The forearm of a robot has a window through which fitters reach the plugs of two motors. Design its cover.

- The window's opening is 172 x 84. Round it is a milled rim of 212 x 118, corner radius 16, with a gasket that is 0.8 thick when squeezed.
- From the window's centre, M5 threads lie at x -86, 0 and 86, y ±50. They are 11.5 deep.
- The leads need 8 mm of extra height outside the rim, over 140 x 40 in the middle.
- The arm works between lane dividers: no screw head or sharp edge may catch them.
- It sees dust, splashes and knocks, and moves with the arm, so keep it light.
- 1,000 a year.

A bulged lid with a flat rim suits a sand casting, and aluminium A356 keeps it light on the moving arm. A core hollows the bulge to 11 mm above the rim, over about 160 x 56 at its top, so the leads have their 8 with some to spare.

Outside, a domed crown rises from the flange and blends into it, with a low flat on top, 18.5 high in all. Both ends slope down, so a divider slides over them.

The six screws have low round heads in seats 2 deep, and stand less than 1 mm proud. Their seats are cut to leave 5 mm under each head, and an M5 x 16 then enters the forearm by 10.2 of the 11.5 available. Only the rim, these seats and their holes are machined.

The crown is solid beyond the hollow at both ends, and also along both sides, where it is about 15 thick beside a roof of 6. The ends each get a riser when it is poured, and each side gets an iron chill midway, so that it freezes from there toward the risers.

The model, in build123d:

```python
"""Side cover."""

import math
from bisect import bisect
from collections import defaultdict
from functools import cache
from itertools import accumulate
from build123d import *

DRAFT = 2
STOCK = 3
CLEAR = {3: 3.4, 4: 4.5, 5: 5.5, 6: 6.6, 8: 9, 10: 11, 12: 13.5, 16: 18}
HEAD_SEAT = {4: 8, 5: 10, 6: 11, 8: 15, 10: 17, 12: 22, 16: 34}


def corners(w, h, about=(0, 0)):
    return [(about[0] + i * w / 2, about[1] + j * h / 2) for i, j in ((-1, -1), (1, -1), (1, 1), (-1, 1))]


def oblong(w, h, r=0, about=(0, 0)):
    return [(*p, r) for p in corners(w, h, about)]


def at(plane, x=0, y=0, z=0, turn=0):
    """A plane shifted along its own axes and turned about its normal."""
    return Plane(plane.location * Pos(x, y, z) * Rot(0, 0, turn))


def back(plane, z=0):
    """The plane at z, facing the other way; spots on it are seen mirrored."""
    return Plane(plane.location * Pos(0, 0, z) * Rot(180, 0, 0))


TOP = Plane.XY
COVER_CROWN = [(-102, -46, 46, 2, 17, 3.5, 2), (-60, -46, 46, 2, 17, 3.5, 2), (40, -44, 44, 2, 17, 3.5, 2), (102, -44, 44, 2, 17, 3.5, 2)]
WINDOW_RIM = oblong(212, 118, 16)
WINDOW_BOLTS = [(x, y) for x in (-86, 0, 86) for y in (-50, 50)]


def cross_section(x, y0, y1, z0, z1, n, mid, slope, side):
    """The outline across X at x: y0 to y1 wide at height mid, z0 to z1 high. n: 2 an ellipse, 3 full, 6 nearly square; (above, below) if they differ. Both halves lean in from mid by slope, the draft."""
    y, half, edges = (y0 + y1) / 2, (y1 - y0) / 2, []
    for high, power in zip((z1 - mid, z0 - mid), n if isinstance(n, tuple) else (n, n)):
        if abs(high) < 1e-6:
            edges.append(Edge.make_line((x, y1, mid), (x, y0, mid)))
            continue
        lean = min(slope * abs(high), 0.6 * half)
        turns = [k * math.pi / 400 for k in range(401)]
        rise = [abs(math.sin(t)) ** (2 / power) if 0 < k < 400 else 0 for k, t in enumerate(turns)]
        fine = [Vector(x, y + (half - lean * r) * math.copysign(abs(math.cos(t)) ** (2 / power), math.cos(t)), mid + high * r) for t, r in zip(turns, rise)]
        run = [0, *accumulate((b - a).length for a, b in zip(fine, fine[1:]))]
        spots = [(bisect(run, s := run[-1] * k / 12) - 1, s) for k in range(1, 12)]
        points = [fine[0], *(fine[i] + (fine[i + 1] - fine[i]) * ((s - run[i]) / (run[i + 1] - run[i])) for i, s in spots), fine[-1]]
        ways = [Vector(0, -lean, way * high).normalized() * (run[-1] / 12) for way in (1, -1)]
        edges.append(Edge.make_spline(points, ways, parameters=list(range(13)), scale=False))
    return Wire([edges[side < 0], Edge.make_line((x, y0, mid), (x, y1, mid))] if side else edges)


def rounded(s, depth, how):
    """Rows that close the end s over depth: a "dome", a barrel about "y" or "z" (which narrows at its tip, for draft), or "flat" with an edge of that radius."""
    x, y0, y1, z0, z1, n, mid = s
    y, out = (y0 + y1) / 2, []
    for f in (0.12, 0.2, 0.3, 0.4, 0.5, 0.6, 0.7, 0.8, 0.87, 0.93, 0.97, 0.99, 1):
        fy, fz = {"dome": (f, f), "y": (1, f), "z": (f, 1 - (1 - f) ** 4 * 1.3), "flat": (1, 1)}[how]
        edge = abs(depth) * (1 - f) * (how == "flat")
        out.append((x + depth * (1 - math.sqrt(1 - f * f)), y + (y0 - y) * fy + edge, y + (y1 - y) * fy - edge, mid + (z0 - mid) * fz + edge, mid + (z1 - mid) * fz - edge, n, mid))
    return out


def even(rows):
    """Rows at even steps, on curves that pass through the given ones and never overshoot them: a loft through uneven sections bulges."""
    flat = [(*r[:5], *(r[5] if isinstance(r[5], tuple) else (r[5], r[5])), r[6]) for r in rows]
    steps = [math.hypot(b[0] - a[0], max(abs(v - u) for u, v in zip(a[1:5], b[1:5]))) for a, b in zip(flat, flat[1:])]
    rates = [[(v - u) / h for u, v in zip(a, b)] for a, b, h in zip(flat, flat[1:], steps)]
    slopes = [rates[0], *([2 * p * q / (p + q) if p * q > 0 else 0 for p, q in zip(a, b)] for a, b in zip(rates, rates[1:])), rates[-1]]
    out, count = [], min(max(round(sum(steps) / 15), 20), 40)
    for i in range(count):
        s, k = i * sum(steps) / (count - 1), 0
        while k < len(steps) - 1 and s > steps[k]:
            s, k = s - steps[k], k + 1
        t, h = s / steps[k], steps[k]
        r = [(1 + 2 * t) * (1 - t) ** 2 * a + t * (1 - t) ** 2 * h * p + t * t * (3 - 2 * t) * b + t * t * (t - 1) * h * q for a, b, p, q in zip(flat[k], flat[k + 1], slopes[k], slopes[k + 1])]
        out.append((*r[:5], (r[5], r[6]), r[7]))
    return out


def laid(rows, wall, start, end, past):
    rows = [(*r[:5], r[5] if len(r) > 5 else 2.5, r[6] if len(r) > 6 else (r[3] + r[4]) / 2) for r in rows]
    if wall:
        slope = lambda k, i: (rows[min(k + 1, len(rows) - 1)][i] - rows[max(k - 1, 0)][i]) / (rows[min(k + 1, len(rows) - 1)][0] - rows[max(k - 1, 0)][0])
        rows = [(r[0], *(r[i] + wall * math.hypot(1, slope(k, i)) * (1 if i % 2 else -1) for i in range(1, 5)), *r[5:]) for k, r in enumerate(rows)]
    for way, how in ((1, start), (-1, end)):
        first, rest = (rows[0], rows[1:]) if way > 0 else (rows[-1], rows[-2::-1])
        first = (first[0] + way * (wall if how else -past * bool(wall)), *first[1:])
        rows = ((rounded(first, way * max(how[0] - wall, 1), how[1]) if how else [first]) + rest)[::way]
    return even(rows)


def body(rows, wall=0.0, start=None, end=None, side=0, past=1.0, draft=1.5, at=Plane.XY):
    """A smooth solid along X through rows (x, y0, y1, z0, z1, n, mid); n and mid may be left off; mid = z0 (a flat bottom) is for solid bodies with square or dome ends only.
    start, end: (depth, "dome", "y", "z" or "flat") closes that end inside the first or last x, round or with an edge radius, and the next row lies further in than depth; None cuts it square and leaves it open.
    With wall: the room inside, which runs past an open end. side: 1 or -1 gives only what lies above or below mid; a room then reaches 1 past it, so that a half shell is the one less the other. at: where X, Y and Z lie."""
    rows = [(*r[:6], r[6] - side * bool(wall)) for r in laid(rows, wall, start, end, past)]
    near = [(rows[max(k - 1, 0)], rows[min(k + 1, len(rows) - 1)]) for k in range(len(rows))]
    steep = [min(math.hypot(1, max(abs(b[1] - a[1]), abs(b[2] - a[2])) / (b[0] - a[0])), 4) for a, b in near]
    return Solid.make_loft([at * cross_section(*r, math.tan(math.radians(draft)) * s, side) for r, s in zip(rows, steep)])


FEATURES = []  # the feature tree: what the machines cut, in the order in which it is modelled


def feature(kind, **sizes):
    FEATURES.append({"kind": kind, **sizes})


def sketch(shape, holes=()):
    """A face from a diameter, or from corners (x, y) and rounded corners (x, y, r). holes: (diameter or corners, spots)."""
    if isinstance(shape, (int, float)):
        rim = Wire.make_circle(shape / 2)
    else:
        if sum(a[0] * b[1] - a[1] * b[0] for a, b in zip(shape, shape[1:] + shape[:1])) < 0:
            shape = shape[::-1]
        points, bends, edges = [Vector(*p[:2]) for p in shape], [], []
        for k, p in enumerate(points):
            u, v = (points[k - 1] - p).normalized(), (points[(k + 1) % len(points)] - p).normalized()
            r, half = sum(shape[k][2:]), math.radians(u.get_angle(v)) / 2
            bends.append([p + u * (r / math.tan(half)), p + (u + v).normalized() * (r / math.sin(half) - r), p + v * (r / math.tan(half))] if r else [p])
        for bend, following in zip(bends, bends[1:] + bends[:1]):
            if len(bend) == 3:
                edges.append(Edge.make_three_point_arc(*bend))
            if (following[0] - bend[-1]).length > 1e-6:
                edges.append(Edge.make_line(bend[-1], following[0]))
        rim = Wire(edges)
    return Face(rim, [Pos(*spot) * sketch(hole).outer_wire() for hole, spots in holes for spot in spots])


def spun(plane, profile):
    """A solid of revolution about the plane's normal; the profile's corners are (r, z) or (r, z, radius)."""
    return plane.location * Solid.revolve(Plane.XZ * sketch(profile), 360, Axis.Z)


def slab(plane, shape, low, high):
    return Solid.extrude(at(plane, z=low) * sketch(shape), plane.z_dir * (high - low))


def boss(plane, shape, high, edge=0, draft=DRAFT):
    """A cast boss that stands on the plane and narrows by the draft, with its top edge rounded."""
    if isinstance(shape, (int, float)):
        return spun(plane, [(0, 0), (shape / 2, 0), (shape / 2 - high * math.tan(math.radians(draft)), high, edge), (0, high)])
    solid = Solid.extrude_taper(sketch(shape), (0, 0, high), draft)
    return plane.location * (solid.fillet(edge, solid.edges().group_by(Axis.Z)[-1]) if edge else solid)


def cut(*solids):
    add(list(solids), mode=Mode.SUBTRACT, clean=False)


def faced(plane, shape, stock=2 * STOCK, hollow=0):
    """Mills the stock off a face, within the shape; hollow is the diameter that is open already."""
    cut(slab(plane, shape, 0, stock))
    feature("face", plane=plane, shape=shape, low=0, high=stock, hollow=hollow)


def holes(plane, spots, profile):
    cut(*(spun(at(plane, *spot), profile) for spot in spots))


def drilled(plane, spots, d, depth, kind="drill"):
    holes(plane, spots, [(0, 0), (d / 2, 0), (d / 2, -depth), (0, -depth - 0.18 * d)])
    feature(kind, plane=plane, spots=spots, d=d, depth=depth)


def spotfaced(plane, spots, d, high):
    holes(plane, spots, [(0, 0), (d / 2, 0), (d / 2, high), (0, high)])
    feature("counterbore", plane=at(plane, z=high), spots=spots, d=d, depth=high)


def bolt_holes(plane, spots, m, depth, sunk=0):
    """Clearance holes for screws whose heads bear on the plane, under counterbores sunk deep."""
    if sunk:
        spotfaced(plane, spots, HEAD_SEAT[m], sunk)
    drilled(plane, spots, CLEAR[m], depth + 0.5)


def poured(skin, cores):
    add(skin.cut(*cores) if cores else skin, clean=False)


def blended(skin, shape, r):
    """Adds the shape to the skin, and rounds the inside corner where the two meet."""
    add(shape, clean=False)
    solid, normals = skin.part.solid(), defaultdict(list)
    for face in solid.faces():
        for edge in face.edges():
            if edge.length > 0.01 and shape.distance_to(edge @ 0.5) < 1e-3:
                normals[edge].append(face.normal_at(edge @ 0.5))
    seam = [edge for edge, n in normals.items() if n[0].get_angle(n[-1]) > 12 and solid.is_inside(edge @ 0.5 + (n[0] - n[-1]).normalized() * 0.3)]
    add(solid.fillet(r, seam), mode=Mode.REPLACE, clean=False)


@cache
def cast_side_cover():
    foot = at(TOP, z=-2)
    with BuildPart() as skin:
        add(boss(foot, WINDOW_RIM, 9, 2))
        blended(skin, body(COVER_CROWN, side=1, start=(14, "dome"), end=(14, "dome")), 8)
        add(boss(at(TOP, z=14), oblong(150, 26, 12), 4.5, 1, 20))
    return skin.part, [boss(foot, oblong(170, 66, 20), 13, 4, 20).fuse(boss(back(foot), oblong(170, 66, 20), 14))]


with BuildPart() as cover:
    poured(*cast_side_cover())
    faced(back(TOP), oblong(230, 140, 12), 3)
    bolt_holes(at(TOP, z=5), WINDOW_BOLTS, 5, 5, 10)

result = cover.part
```
